Wire is wound tightly round twelve stator teeth, and something must keep it off the steel at both ends of the stack and stop it from spilling inward or outward. That is this part: two a motor, 40,000 a year.

Take z = 0 at the stack's end face. Teeth are 5.8 mm wide, with tip backs 22.3 mm from the axis; slot bottoms lie at radius 33.9 and mouths are 2.8 mm wide. In the last 2 mm of the stack, all slot walls stand back by another 0.85 mm. Slot liners lie on the ordinary wall line and stand 1 mm out of the stack. The finished coils begin 23.5 mm from the axis and rise to z = 5.2. After winding, a wedge slides in between the coils and the tooth tips to shut each slot's mouth, and stands 2 mm out of the stack; leave its way clear. A flat wiring board will rest on the part.

Keep outside radius 21 and inside 35.3, and below z = 6.5. Expect up to 140 °C and a 1500 V test; give at least 2.5 mm of creepage to the iron.

One ring for all twelve teeth goes on in a single move and locates itself, so I mould it in flame-retardant, glass-filled PBT. The grade must be rated for the heat. The mould parts at z = 0, with the skirts below and the walls above.

Skirts 0.8 mm thick fill the stepped-back slot walls, so the wire loses no room. They reach 1.9 mm down, with chamfered ends. The liner laps them, and a leak must run 1 mm down to the face and 1.9 mm further behind the liner: 2.9 mm.

A saddle 1.2 mm high carries the wire over each tooth, with its edges rounded by 0.9 mm so that they don't cut the enamel. An outer ring wall and twelve inner walls keep the turns in; they are 1.2 mm thick, and the inner ones 2.4 mm over the tooth. At 5.5 mm they stand 0.3 mm above the coils, so the wiring board rests on plastic and not on wire.

CAD program (CadQuery, mm):

```python
"""Tooth insulator. The cap on one end of the stack: a saddle on each tooth, walls that keep the coils in, and a skirt in each slot.

The skirts locate it, and the liners lap them: 3 of creepage from coil to iron."""

import cadquery as cq
from math import cos, radians, sin, sqrt, tan

TEETH = 12
TOOTH_PITCH = 360 / TEETH
SHEET_T = 0.5
TOOTH_W = 5.8
TIP_X = 22.3  # back of the tooth tip
YOKE_R = 33.9
SLOT_MOUTH = 2.8
SLOT_R = 0.7
END_SHEETS = 4  # at each end; their wider slots take the insulators' skirts
SKIRT_T = 0.8
SKIRT_L = END_SHEETS * SHEET_T - 0.1
CAP_T = 1.2
CAP_H = 5.5
CAP_WALL = 1.2
CAP_DRAFT = 0.7
COIL_X = 23.5  # the turns begin behind the wedge


def slope(angle):
    return tan(radians(angle))


def in_slot(x, y):
    """A point that is measured along and across a tooth, seen from the slot beside it, which lies along +x."""
    a = radians(TOOTH_PITCH / 2)
    return (x * cos(a) + y * sin(a), y * cos(a) - x * sin(a))


def beside_lane(x, lane):
    """How far from a tooth's middle, at x along it, a lane of this width in the middle of the slot begins."""
    return x * slope(TOOTH_PITCH / 2) - lane / 2 / cos(radians(TOOTH_PITCH / 2))


def slot_room(wider=0.0):
    """The slot that lies along +x, without its mouth, as deep as the skirt; wider moves all its sides outward."""
    x, y, r = TIP_X - wider, TOOTH_W / 2 - wider, YOKE_R + wider
    lower = [in_slot(x, y), in_slot(sqrt(r * r - y * y), y)]
    upper = [(a, -b) for a, b in lower]
    return (
        cq.Workplane("XY")
        .polyline([*lower[::-1], in_slot(x, beside_lane(x, 0)), *upper])
        .threePointArc((r, 0), lower[1])
        .close()
        .extrude(-SKIRT_L)
        .edges("|Z")
        .filter(lambda e: abs(e.Center().y) > 1)
        .fillet(SLOT_R + wider)
    )


def slot_mouth(width):
    return cq.Workplane("XY", origin=(TIP_X, 0, 0)).rect(5, width).extrude(-SKIRT_L)


def around(part, start=0):
    """One copy of the part for each tooth, turned about z."""
    return (
        cq.Workplane("XY")
        .polarArray(0, start, 360, TEETH)
        .eachpoint(lambda loc: part.val().moved(loc))
    )


lean, inside = CAP_H * slope(CAP_DRAFT), TIP_X - CAP_WALL
half = [(inside, beside_lane(inside, SLOT_MOUTH)), (TIP_X, beside_lane(TIP_X, SLOT_MOUTH)), (TIP_X, TOOTH_W / 2), (COIL_X, TOOTH_W / 2)]
outline = [(x, -y) for x, y in half] + half[::-1]
wall = (
    cq.Sketch()
    .polygon([*outline, outline[0]])
    .vertices(cq.selectors.BoxSelector((TIP_X - 0.1, -TOOTH_W / 2 - 0.1, -1), (TIP_X + 0.1, TOOTH_W / 2 + 0.1, 1)))
    .fillet(SLOT_R)
)
saddle = cq.Sketch().trapezoid(TOOTH_W, CAP_T, 88).vertices(">Y").fillet(0.9)
tooth = (
    cq.Workplane("XY")
    .placeSketch(wall)
    .extrude(CAP_H, taper=CAP_DRAFT)
    .union(
        cq.Workplane("YZ", origin=(COIL_X - 0.3, 0, CAP_T / 2))
        .placeSketch(saddle)
        .extrude(YOKE_R - COIL_X + 0.6)
    )
)

skirt = (
    slot_room(SKIRT_T)
    .faces("<Z")
    .edges()
    .chamfer(0.3)
    .cut(slot_room())
    .cut(slot_mouth(SLOT_MOUTH))
)

cap = (
    cq.Workplane("XZ")
    .polyline([(YOKE_R, 0), (YOKE_R + CAP_WALL, 0), (YOKE_R + CAP_WALL - lean, CAP_H), (YOKE_R + lean, CAP_H)])
    .close()
    .revolve(360, (0, 0, 0), (0, 1, 0))
    .union(around(tooth))
    .union(around(skirt, TOOTH_PITCH / 2))
)

result = cap
```
